This is the turning shell of a conveyor roller for cartons and wrapped bundles, which has no motor of its own but, save for one idler in each machine, is driven by ribbed belts on one of its caps. It sits between side plates 532 mm apart, on press-in bearing caps that are bought to suit its bore, grip 20 mm deep, and take up 5 mm beside one plate and 39 mm beside the other; the rollers stand 77 mm apart, and packages must ride 25 mm above their axes. A 50 kg package rests on at least three rollers, so one shell carries about 164 N while it turns at about 127 rpm in a dry hall, and 516 are needed a year.

The carrying height makes the outside diameter 50 mm, and the caps leave 532 − 5 − 39 = 488 mm of length. That leaves the wall to choose.

With 1.5 mm of steel and the full 164 N at mid-length, the bending moment is 20 Nm. The stress is about 7 MPa and the sag 0.03 mm, so a thicker wall would only add mass to turn.

Precision tube in S235 has a bore true enough to take the caps as it comes, so the piece is only sawn to length. There is no machined seat, groove or cross hole.

The outside is powder coated. The bore is plugged at both ends during coating, because powder there would spoil the press fit.

The part in build123d (millimetres):

```python
"""Roller tube."""

from build123d import *

Z = Vector(0, 0, 1)
UPRIGHT = (Align.CENTER, Align.CENTER, Align.MIN)
ROLLER_D = 50
ROLLER_WALL = 1.5
TUBE_Y = (9, 497)


def drill(d, depth, way, points):
    """Holes from these points along way."""
    if points:
        with Locations(*[Plane(Vector(*p), z_dir=way) for p in points]):
            Cylinder(d / 2, depth, align=UPRIGHT, mode=Mode.SUBTRACT)


def boss(d, length, way, points=((0, 0, 0),)):
    """Cylinders from these points along way."""
    with Locations(*[Plane(Vector(*p), z_dir=way) for p in points]):
        Cylinder(d / 2, length, align=UPRIGHT)


length = TUBE_Y[1] - TUBE_Y[0]
with BuildPart() as piece:
    boss(ROLLER_D, length, Z)
    drill(ROLLER_D - 2 * ROLLER_WALL, length, Z, [(0, 0, 0)])

result = piece.part
```
